Head lamps sit beside the bow of a brick-built toy tank, one on each side. This piece carries a lamp out there.

Measured from the middle of the piece's foot, Z up:
- It stands on two studs, 4.84 mm across and 1.8 mm high, at x = ±4, y = 0, within one 8 x 16 mm grid field. Plates press on its top at z = 3.2.
- The lamp's axis runs along X at y = 8, z = 2.4. Its neck, 5.3 mm across, has a bore for the system's 3.2 mm accessory bar, 2.9 mm deep and open at its far end into the hollow lamp, and starts 4.9 mm from the middle.
- On the left the lamp faces +X. The right side uses the same piece turned by 180°, so there it faces −X.
- Children push the lamp on and pull it off by hand.
- 100,000 a year.

One piece has to serve both sides, so the bar is the same at both ends. It is 3.2 mm across and 15.8 mm long, and reaches 3.1 mm past each arm. That fills the lamp's 2.9 mm bore, and the arm's face is the stop for its neck. Chamfers of 0.2 mm lead the lamp on.

Two arms at x = ±4 hold the bar. They are 1.6 mm wide and 2.1 mm deep, run into the plate's wall, and end in 4.2 mm rings round the bar.

The plate is a normal 1 x 2 in ABS: 1.5 mm walls, a 1.1 mm roof and a 3.2 mm post between the two studs below. ABS keeps the grip of studs, and is tough enough for lamps that get knocked. The mould parts at the foot and steps up to the bar's axis, so the round bar needs no side core.

CAD program (CadQuery, mm):

```python
"""Handle plate. 1 x 2, with a free-ended bar beside it at +Y."""

import math
import cadquery as cq

PITCH = 8.0
PLATE = 3.2
PLAY = 0.1  # each side of an element stands back from the grid
SOCKET = 4.8  # nominal stud: the room between walls and tubes
CLUTCH = 0.04  # the stud is so much larger; it relies on the 0.02 that brick moulds are held to
STUD_D = SOCKET + CLUTCH
STUD_H = 1.8
STUD_EDGE = 0.2
STUD_CORE_D, STUD_CORE_H = 2.6, 1.6  # studs are cored from below
WALL = (PITCH - SOCKET) / 2 - PLAY
ROOF = 1.1
SOCKET_H = PLATE - ROOF  # so deep the socket has no draft
POST_D = PITCH - SOCKET
BAR_D = 3.2  # accessory bar
DRAFT = 0.6  # degrees
TAPER = math.tan(math.radians(DRAFT))
HANDLE_Z, HANDLE_RING_D, HANDLE_ARM = 2.4, 4.2, 1.6

LENGTH, WIDTH = 2 * (PITCH - PLAY), PITCH - 2 * PLAY
spots = [(-PITCH / 2, 0), (PITCH / 2, 0)]


def post():
    """A drafted post under the roof; it has its size where a stud's end meets it."""
    foot = POST_D / 2 - TAPER * (STUD_H - STUD_EDGE)
    return (
        cq.Workplane("XZ")
        .polyline([(0, 0), (foot, 0), (foot + TAPER * SOCKET_H, SOCKET_H), (0, SOCKET_H)])
        .close()
        .revolve(360, (0, 0, 0), (0, 1, 0))
    )


# The hollow under the plate, in which walls and post grip the studs below.
underside = cq.Workplane("XY").rect(LENGTH - 2 * WALL, WIDTH - 2 * WALL).extrude(SOCKET_H).cut(post())

studs = (
    cq.Workplane("XY", origin=(0, 0, PLATE))
    .pushPoints(spots)
    .circle(STUD_D / 2)
    .extrude(STUD_H)
    .faces(">Z")
    .edges()
    .chamfer(STUD_EDGE)
)

bar = (
    cq.Workplane("YZ", origin=(0, PITCH, HANDLE_Z))
    .circle(BAR_D / 2)
    .extrude(LENGTH / 2, both=True)
    .faces("<X or >X")
    .edges()
    .chamfer(STUD_EDGE)
)

plate = (
    cq.Workplane("XY")
    .rect(LENGTH, WIDTH)
    .extrude(PLATE, taper=DRAFT)
    .cut(underside)
    .union(studs)
)
for x, y in spots:
    core = cq.Solid.makeCone(STUD_CORE_D / 2, STUD_CORE_D / 2 - STUD_EDGE, STUD_CORE_H)
    plate = plate.cut(cq.Workplane(obj=core).translate((x, y, PLATE - ROOF)))

for x, _ in spots:
    ring = (
        cq.Workplane("YZ", origin=(x, PITCH, HANDLE_Z))
        .circle(HANDLE_RING_D / 2)
        .extrude(HANDLE_ARM / 2, both=True)
    )
    arm = (
        cq.Workplane("XY")
        .box(HANDLE_ARM, PITCH / 2 + WALL / 2, PLATE - ROOF, centered=(True, False, False))
        .translate((x, PITCH / 2 - WALL / 2, ROOF))
    )
    plate = plate.union(arm.union(ring))

result = plate.union(bar)
```
